- Lets a fingertip work a tiny slide switch inside a headset's pod.
- Datum: the switch's middle; depth from the board face that carries it, drop from the switch's front face.
- Switch peg: 1.3 mm wide and 0.8 mm thick, at depth 0.75 mm; it sticks out 1.55 mm and travels 1.5 mm.
- Board: 1 mm thick, on the far side of the datum face; its edge lies at drop 0.7 mm.
- Pod wall: 1.3 mm thick, at depths of about 5.7 to 7.0 mm. It has a notch 5.5 mm wide whose roof lies at drop 0.7 mm.
- The pod's lid closes the notch from below, at drop 2.45 mm. That is the floor of a recess in the lid, whose rim stands at drop 0.8 mm. The recess is 6 mm wide, and 10 mm at depths over 4 mm; it ends level with the board's far face.
- The notch, not the switch, must end the travel.
- A push of a few newtons; skin, dust and hair.
- 240 a year.

The peg is out of reach, so the slider is a thin bridge from it to a knob outside. The bridge is 1.25 mm thick and lies between the notch's roof and the lid with 0.25 mm on each side. It is 4 mm wide in a 5.5 mm notch. That leaves exactly the 1.5 mm of travel, so a hard push lands on the pod and not on the switch.

A fork 1.5 mm wide takes the 1.3 mm peg. Its 0.1 mm of play a side lets the slider settle without bending the peg.

The knob outside and a guide plate inside are both 8 mm wide, wider than the notch. With the wall between them the slider can't be pulled out. It can still turn a little: the guide is 1 mm thick in a gap of 1.7 mm between wall and lid, and 0.7 mm over a width of 8 mm is 5 degrees. Pushed at the knob, the fork then trails by about 0.5 mm and leaves the peg only just past the middle of its travel, so the switch's own detent must draw it home. Try this both ways on the first print. Three half-round grooves across the knob give a fingertip hold.

It is one small piece of PA12, printed flat from powder; the lid keeps it in, so it needs no fastener.

The part in FreeCAD (millimetres):

```python
"""Switch slider. It brings the switch out to a ridged knob on the pod's outer wall.
x = 0 is the switch's middle, and z = 0 the board face that carries it; depth runs along -z.
Drop runs along -y, from the switch's front face at y = -6.3."""

import FreeCAD as App
import Part
from FreeCAD import Vector

PLAY = 0.25  # between printed faces that move
SEAT = 0.1  # round a bought part in a printed pocket, and for a bond line
EEG_BOARD = (39, 14, 1)
SLIDE_Y = (-6.3, -3.7)
SLIDE_PEG = 1.3
SLIDER_W, SLIDER_Y = 4, (-8.5, -7.25)  # the slider whose fork takes that peg
KNOB_W, KNOB_Y, KNOB_Z, GUIDE_Z = 8, (-9.2, -4.2), (-9, -7.4), (-5.25, -4.25)  # its knob and its guide have the pod's outer wall between them


def both(half, about=0):
    return about - half, about + half


def block(xs, ys, zs, radius=0):
    box = Part.makeBox(xs[1] - xs[0], ys[1] - ys[0], zs[1] - zs[0], Vector(xs[0], ys[0], zs[0]))
    if radius:
        upright = [e for e in box.Edges if e.BoundBox.ZLength > 0.01]
        box = box.makeFillet(radius, upright)
    return box


def cross_hole(d, xz, ys=(-20, 20)):
    return Part.makeCylinder(d / 2, ys[1] - ys[0], Vector(xz[0], ys[0], xz[1]), Vector(0, 1, 0))


part = block(both(SLIDER_W / 2), SLIDER_Y, (KNOB_Z[1], EEG_BOARD[2] - PLAY))
part = part.multiFuse([
    block(both(KNOB_W / 2), (SLIDER_Y[0], KNOB_Y[1]), GUIDE_Z),
    block(both(KNOB_W / 2), KNOB_Y, KNOB_Z, radius=1),
    block(both(SLIDER_W / 2), (SLIDER_Y[0], SLIDE_Y[0] - PLAY), (GUIDE_Z[1], -PLAY)),
]).removeSplitter()
part = part.cut(block(both(SLIDE_PEG / 2 + SEAT), (SLIDER_Y[0], SLIDE_Y[0]), (-1.8, EEG_BOARD[2])))
for x in (-2, 0, 2):
    part = part.cut(cross_hole(1, (x, KNOB_Z[0])))

result = part.removeSplitter()
Part.show(result)
```
